- Visible outer skin of the turning part of a camera: a skirt with two arms that hold a tilting head.
- Datum: skirt's lower edge, on the upright turning axis.
- Base below: 73.4 mm across, 0.4 mm under the skirt, with sides leaning in 0.6 degrees. The skirt should continue them. A deck 68.6 mm across rises 10.7 mm inside.
- Carrier plate inside: two screw seats at 22.6 mm each side of the axis, fore and aft, 15.7 up; 2 mm screws from below.
- Tilt axis: 62.3 up.
- A separate liner enters from below. It forms the arms' inner faces, 59.8 mm apart, and the saddle, 23.9 up at its middle, and holds bearings 16 mm across that end 33.4 mm from the turning axis. A 1.8 mm cable climbs one arm and turns into the outer end of its bearing, through a notch 1.6 mm deep in that end's lower side.
- A hand's 2 N m about the upright axis. White, no visible screws.

With the bearings left to the liner, this piece can be a plain shell that leaves its tool in one direction. It is injection moulded in white ABS, parted at the skirt, with the gate hidden under the rim. Core and cavity shut on each other between the arms, so no slide is needed.

- The outside is one cone with the base's 0.6 degrees, which is also the draft.
- A side profile cuts it into arms 30.4 mm wide with round tops about the tilt axis. That leaves room on both sides of the 16 mm bearings.
- The outer wall is 1.5 mm. At the tilt axis its inside is 34.6 mm from the turning axis, 1.2 beyond the bearings. With the notch's 1.6 that gives the 1.8 mm cable 2.8 mm.
- Two hidden bosses, 4.4 mm across, take the screws. If they carried the whole 2 N m, each would see 2/(2 x 0.0226) = 44 N.
- The cut edges are rounded by 0.4 mm for the hand.

The part in build123d (millimetres):

```python
"""Yoke shell. The skirt's lower edge, the brief's datum, lies at z = 26.7; x points forward."""

import functools
import math
from build123d import *

DRAFT = 0.7
PILOT = 1.6
PILOT_DEPTH = 5.2
BOSS_D = 4.4
TILT_Z = 89
BASE_D, SKIN_DRAFT = 74, 0.6
SEAM_Z = 26.3
SEAM_GAP = 0.4
YOKE_SCREW_X, YOKE_BOSS_Z = 22.6, 42.4
YOKE_WALL = 1.5
ARM_R, ARM_GAP = 15.2, 59.8
SHOULDER = [(38, 42.5), (30.6, 44.1), (25.3, 47.4), (20.4, 53.3), (17.4, 62), (15.9, 74), (ARM_R, TILT_Z)]  # side profile, x and z
SHOULDER_INSIDE = [(38, 40.9), (30.1, 42.6), (24.3, 46.2), (19, 52.6), (15.7, 61.6), (13.9, 74), (13.2, TILT_Z)]
SADDLE_Z, SADDLE_RISE, SADDLE_CORNER = 50.6, 11.8, 12
DISH_Z = 140  # centre of the saddle's dish, which clears the tilting head
YOKE_EDGE = 0.4
UP = (Align.CENTER, Align.CENTER, Align.MIN)
SKIRT_Z = SEAM_Z + SEAM_GAP
DISH = Axis((0, 0, DISH_Z), (0, 1, 0))


def lean(length, angle=DRAFT):
    return length * math.tan(math.radians(angle))


def polar(radius, *angles):
    return [(radius * math.cos(math.radians(a)), radius * math.sin(math.radians(a))) for a in angles]


def skin_r(z):
    return BASE_D / 2 - lean(z, SKIN_DRAFT)


YOKE_SCREWS = polar(YOKE_SCREW_X, 0, 180)


def posts(spots, d, root, tip, mode=Mode.ADD):
    """Round posts or pockets along z with draft, d across at the tip."""
    radii = (d / 2 + lean(abs(tip - root)), d / 2)
    with Locations(*[(x, y, min(root, tip)) for x, y in spots]):
        Cone(*(radii if tip > root else radii[::-1]), abs(tip - root), align=UP, mode=mode)


def pilots(spots, d, mouth, floor, mode):
    """Blind holes with draft for thread-forming screws, d across half way down."""
    posts(spots, d - lean(abs(floor - mouth)), mouth, floor, mode)


def yoke_block(wall, profile):
    """The cone, cut by a side profile that ends in the arms' round tops."""
    top = TILT_Z + ARM_R + 1
    with BuildPart() as block:
        with Locations((0, 0, SKIRT_Z)):
            Cone(skin_r(SKIRT_Z) - wall, skin_r(top) - wall, top - SKIRT_Z, align=UP)
        with BuildSketch(Plane.XZ):
            with BuildLine():
                (x0, z0), (x1, z1) = profile[0], profile[-1]
                Spline(*profile, tangents=[(-1, 0.1), (-0.03, 1)])
                mirror(about=Plane.YZ)
                ThreePointArc((x1, z1), (0, z1 + x1 - 0.1), (-x1, z1))
                Polyline((x0, z0), (x0, 0), (-x0, 0), (-x0, z0))
            make_face()
        extrude(amount=BASE_D, both=True, mode=Mode.INTERSECT)
    return block.part


@functools.cache
def yoke_gap(wall):
    """The dished U between the arms, or one that is so much larger."""
    half, bottom, top = ARM_GAP / 2 + wall, SADDLE_Z - wall, DISH_Z - 10
    corner_z = bottom + SADDLE_RISE - 0.3 * wall
    with BuildPart() as gap:
        with BuildSketch(Plane.YZ, mode=Mode.PRIVATE) as section:
            with BuildLine():
                wide = half + lean(top - corner_z, SKIN_DRAFT)
                ThreePointArc((-half, corner_z), (0, bottom), (half, corner_z))
                Polyline((half, corner_z), (wide, top), (-wide, top), (-half, corner_z))
            make_face()
            fillet(vertices().group_by(Axis.Y)[0], SADDLE_CORNER + wall)
        revolve(section.sketch.rotate(DISH, -80), DISH, 160)
    return gap.part


@functools.cache
def yoke_skin():
    with BuildPart() as skin:
        add(yoke_block(0, SHOULDER))
        add(yoke_gap(0), mode=Mode.SUBTRACT)
        fillet(skin.edges().filter_by(GeomType.BSPLINE).filter_by(lambda edge: edge.bounding_box().size.Y > 0.1), YOKE_EDGE)
    return skin.part


@functools.cache
def yoke_room():
    """The room in the shell, round its two bosses. It breaks out between the arms, where the liner closes it."""
    with BuildPart() as room:
        add(yoke_block(YOKE_WALL, SHOULDER_INSIDE))
        posts(YOKE_SCREWS, BOSS_D, YOKE_BOSS_Z + 10, YOKE_BOSS_Z, Mode.SUBTRACT)
        pilots(YOKE_SCREWS, PILOT, YOKE_BOSS_Z, YOKE_BOSS_Z + PILOT_DEPTH, Mode.ADD)
    return room.part


with BuildPart() as shell:
    add(yoke_skin())
    add(yoke_room(), mode=Mode.SUBTRACT)

result = shell.part
```
